We need the long beams for a two-link indoor robot. Each link is a pair of them, side by side with centres 80 mm apart, and a pivot housing 59.6 mm wide must fit between the two.

Measure from the tail end. The hinge axis between the links is at 110 mm and the steering axis at 660 mm. The bearing block at the outer end finishes flush with the beam, 30 mm past the steering axis. The other link crosses above, its underside 24 mm over this one's underside, and must not touch.

A pair carries 100 N anywhere between the axes. A 150 N sideways bump at the steering axis puts 82 N m into the pair at the hinge. Trays, brackets and instruments with 5.5 mm holes get bolted to any side, at places we change between jobs. Indoor use; eight a year.

The flush ends fix the length: 110 + 550 + 30 = 690 mm. Fixings that move between jobs rule out plain tube, which would need new holes each time. I take 20 mm square slotted profile in 6063-T6, with a 6 mm slot in every side for M5 nuts. It leaves 60 mm between the pair and 4 mm under the crossing link.

The section modulus is about 750 mm³. With 100 N at mid-span, the pair sees 100 × 550 / 4 / 1,500 = 9 MPa. If one beam took the whole 82 N m, it would see 110 MPa, still below the alloy's proof stress.

The profile is bought, sawn square and anodised; nothing is drilled. Sawing leaves sharp ends where hands and cables pass, so the outer edges of both ends get a 0.3 mm chamfer. The 4.2 mm core hole comes with the profile.

The part in CadQuery (millimetres):

```python
"""Rail. The outer edges of both ends are chamfered."""

import cadquery as cq

LINK = 550
RAIL, RAIL_EDGE, CORE_D = 20, 1, 4.2
EDGE_BREAK = 0.3  # on the sawn ends
SLOT_W, SLOT_LIP, SLOT_INNER, SLOT_DEPTH = 6, 2, 12, 6
RAIL_TAIL = 110
RAIL_NOSE = 30
RAIL_L = RAIL_TAIL + LINK + RAIL_NOSE


def profile_outline():
    """One side of the section with its slot, repeated four times."""
    half, lip, floor = RAIL / 2, RAIL / 2 - SLOT_LIP, RAIL / 2 - SLOT_DEPTH
    flank = [(half, half - RAIL_EDGE / 2), (half, SLOT_W / 2), (lip, SLOT_W / 2), (lip, SLOT_INNER / 2), (lip - 1, SLOT_INNER / 2), (floor, floor - 1)]
    side = [(x, -y) for x, y in flank] + flank[::-1]
    return [(x * c - y * s, x * s + y * c) for c, s in ((1, 0), (0, 1), (-1, 0), (0, -1)) for x, y in side]


def make_profile(length):
    return (
        cq.Workplane("XY")
        .polyline(profile_outline())
        .close()
        .moveTo(0, 0)
        .circle(CORE_D / 2)
        .extrude(length)
    )


rail = (
    cq.Workplane("XY")
    .box(RAIL, RAIL, RAIL_L, centered=(True, True, False))
    .faces("<Z or >Z")
    .edges()
    .chamfer(EDGE_BREAK)
    .intersect(make_profile(RAIL_L))
)

result = rail
```
